Four small plain wheels are used on each floor-cleaning robot, 800 a year. Two carry the squeegee at a steady 20 N or so each, with their axles 25 mm above the floor; two hang behind the drive wheels and touch down only if the machine tips, with about 65 N each. All run at up to 1 m/s on a fixed steel sleeve, 7.94 mm in diameter and 20 mm long, clamped between a 12 mm washer and a bolt head. A flat mounting plate stands 1.6 mm from the inner end of the sleeve. They roll through water, detergent and grit, and nobody will grease them.

Water and no grease rule out a plain steel wheel, and at these loads ball bearings aren't worth their seals. Acetal runs dry on steel: 65 N on 7.94 × 19 mm is 0.43 MPa, and at 1 m/s the bore slides at only 0.16 m/s.

The axle's height gives a diameter of 50 mm. Each wheel is turned from bar, which costs no tool and suits 800 a year.

The bore is 8.2 mm, a quarter of a millimetre over the sleeve, so fine grit doesn't jam it. The wheel is 19 mm long on a 20 mm sleeve, and the clamped bolt can't pinch it.

On the inner side an 18 mm hub stands 1.5 mm proud. It runs against the washer and keeps the rim away from the mounting plate. Both edges of the tread have a 4 mm radius, to ride over joints and leave no marks.

The model, in build123d:

```python
"""Support wheel."""

from build123d import *

TRAIL_D = 50
TRAIL_W = 19


def outline(*corners):
    """A polygon; a third number at a corner is its radius."""
    with BuildSketch() as sketch:
        area = sum(a[0] * b[1] - a[1] * b[0] for a, b in zip(corners, corners[1:] + corners[:1]))
        Polygon(*[c[:2] for c in (corners if area > 0 else corners[::-1])], align=None)
        for x, y, radius in (c for c in corners if len(c) > 2):
            fillet(sketch.vertices().sort_by_distance((x, y, 0))[0], radius)
    return sketch.sketch


def spin(*corners):
    """Revolves a half section of (radius, z) corners about z."""
    revolve(Plane.XZ.location * outline(*corners), Axis.Z)


TRAIL_PROFILE = [(4.1, 0), (9, 0), (9, 1.5), (TRAIL_D / 2, 1.5, 4), (TRAIL_D / 2, TRAIL_W, 4), (4.1, TRAIL_W)]

with BuildPart() as wheel:
    spin(*TRAIL_PROFILE)

result = wheel.part
```
